- A small guard inside a robot joint. It keeps the motor's leads down and all wires away from a spinning brake wheel.
- Datum: midway between its two M2 screws, on the thin plate it stands on; x points away from the motor axis, z up. Screws at y = ±11.
- The wheel's tips come to x = −2.5, between z = 2.5 and 4, at up to 3,030 rpm. There are two joint sizes: the motor axis lies at x = −45 or −28.5, but the tips end at the same place.
- Three motor leads come out below z = 0 through an 8 mm wide opening at y = 0, and rise at x = 2.5 or more. Two bundles of supply and signal wires, up to 3.4 mm thick, rise beside them at y = ±4.5 to ±5.
- A cooling plate lies at z = 21.
- Load: only the push of the wires. Warm, dry, beside live parts.
- 15,000 a year, for both joint sizes together.

Because the wheel's tips end at the same x in both joints, one part can serve both, and 15,000 a year pays for a mould. PA6-GF30 insulates and stays stiff in a thin wall.

The guard is an upright wall across the leads' opening. At its foot it is 1.6 mm thick and 17.6 mm long. Its inner face stands at x = −1.7, so the tips pass with 0.8 mm to spare, and its outer face at −0.1 leaves the wires their lane. It rises to 11 mm, well over the wheel's 4 mm, so a slack wire can't fall across. The lower edge bridges the opening and keeps the leads under it.

The wall thins to 1.2 mm at the top, about 1° a side, to leave the mould. Two feet, 2 mm thick and round-ended, carry the 2.4 mm screw holes.

The part in CadQuery (millimetres):

```python
"""Lead bridge. Holds the motor's leads down, and fences all wires off the star wheel."""

from math import radians, tan
import cadquery as cq

DRAFT = 1.5
SHIELD = 1
BRIDGE_SPAN = 22
BRIDGE_FOOT = 2
BRIDGE_TOP = 12
CLEARANCE = {2: 2.4, 2.5: 2.9, 3: 3.4, 4: 4.5, 6: 6.6, 8: 9}


def slope(length, angle=DRAFT):
    return length * tan(radians(angle))


def rounded(width, height, radius, at):
    return cq.Sketch().rect(width, height).vertices().fillet(radius).moved(cq.Location(at))


def rib(start, end, width, depth, draft=DRAFT):
    """A round-ended rib along y, with its root at z = 0 and draft toward its root."""
    root = width + 2 * slope(depth, draft)
    return (
        cq.Workplane("XY")
        .center(0, (start + end) / 2)
        .slot2D(end - start + root, root, 90)
        .extrude(depth, taper=draft)
    )


eyes = [(0, y * BRIDGE_SPAN / 2) for y in (-1, 1)]

wall = (
    cq.Workplane("XY")
    .placeSketch(
        *[
            rounded(1.6 - slim, BRIDGE_SPAN - 4.4 - slim, 0.4, cq.Vector(-0.9, 0, z))
            for z, slim in ((0, 0), (BRIDGE_TOP - SHIELD, 0.4))
        ]
    )
    .loft()
)
foot = rib(BRIDGE_SPAN / 2 - 2, BRIDGE_SPAN / 2, 4.6, BRIDGE_FOOT)
holes = cq.Workplane("XY").pushPoints(eyes).circle(CLEARANCE[2] / 2).extrude(BRIDGE_FOOT)

result = (
    wall
    .union(foot)
    .union(foot.rotate((0, 0, 0), (0, 0, 1), 180))
    .cut(holes)
)
```
